The motor of a small flapping toy needs its first gear. The shaft is 0.8 mm, knurled, and stands 4.5 mm out of the motor's face; a nose 2.2 mm across covers its first 0.5 mm.

The gear drives a 40-tooth nylon wheel at 5 to 1, module 0.3, 20° pressure angle, 7.2 mm between centres. The wheel has a profile shift of -0.45, a tip diameter of 12.3 mm and a root diameter of 11.0 mm, and its teeth are thinned by 0.035 mm for backlash. Its teeth lie 1.5 to 2.7 mm from the motor's face, and it can float 0.1 mm either way.

Motor and gear are fitted together through a 3.8 mm hole. Speed is 22,000 rpm, stall torque 0.7 mN m. The drive is open to room dust and lightly greased. Make 200,000 a year.

Five to one against 40 teeth means 8 teeth. So few would be badly undercut in standard form, so the teeth take a +0.45 shift, which matches the wheel and keeps the 7.2 mm centres. It also lifts the root radius from 0.83 to 0.96 mm, leaving 0.58 mm of wall over the bore.

The tip diameter is 3.21 mm: 0.3 mm clear all round in the 3.8 mm hole and 0.1 mm clear of the wheel's root.

Teeth run the full 3.8 mm length, from the shaft's tip to 0.2 mm short of the motor's nose. They pass both faces of the wheel, so its float never brings two edges together.

Moulded acetal runs well against nylon. Stall puts 0.7 / 1.2 = 0.58 N on a tooth, which is light. The 0.75 mm bore presses on the shaft, with a lead-in at the motor end. That stretches the bore 6.7%, so grip and cracking must be tested.

The model, in CadQuery:

```python
"""Pinion. Origin at the shaft's tip, 4.5 mm from the motor's face; Z points to the motor."""

from math import acos, cos, degrees, pi, radians, sin, tan
import cadquery as cq

MODULE = 0.3
PRESSURE_ANGLE = 20
PINION = (8, 0.45, 0.9, 0)  # teeth, profile shift, addendum, thinning for backlash
PINION_FACE = 3.8
PINION_BORE = 0.75
LEAD_IN = 0.3  # depth of the cone at the bore's mouth; it widens the radius by half as much


def polar(r, angle):
    return (r * cos(radians(angle)), r * sin(radians(angle)))


def teeth(count, shift, addendum, thinning):
    """Outline of an involute spur gear with a tooth on +X."""
    pitch = MODULE * count / 2
    base = pitch * cos(radians(PRESSURE_ANGLE))
    tip = pitch + MODULE * (addendum + shift)
    root = pitch - MODULE * (1.25 - shift)
    thick = MODULE * (pi / 2 + 2 * shift * tan(radians(PRESSURE_ANGLE))) - thinning

    def involute(r):
        return tan(acos(base / r)) - acos(base / r)

    def half(r):
        return degrees(thick / (2 * pitch) + involute(pitch) - involute(max(r, base)))

    foot = max(base, root)
    middle = (foot + tip) / 2
    step = 360 / count

    gear = cq.Workplane("XY").moveTo(*polar(root, -half(root)))
    for k in range(count):
        angle = k * step
        if foot > root:
            gear = gear.lineTo(*polar(foot, angle - half(foot)))
        gear = (
            gear.threePointArc(polar(middle, angle - half(middle)), polar(tip, angle - half(tip)))
            .lineTo(*polar(tip, angle + half(tip)))
            .threePointArc(polar(middle, angle + half(middle)), polar(foot, angle + half(foot)))
        )
        if foot > root:
            gear = gear.lineTo(*polar(root, angle + half(root)))
        gear = gear.lineTo(*polar(root, angle + step - half(root)))
    return gear.close()


def bore(d, depth):
    """A hole from z = 0 up to depth, with a lead-in at its upper mouth."""
    return (
        cq.Workplane("XZ")
        .polyline([
            (0, 0),
            (d / 2, 0),
            (d / 2, depth - LEAD_IN),
            ((d + LEAD_IN) / 2, depth),
            (0, depth),
        ])
        .close()
        .revolve(360, (0, 0), (0, 1))
    )


pinion = teeth(*PINION).extrude(PINION_FACE).cut(bore(PINION_BORE, PINION_FACE))

result = pinion
```
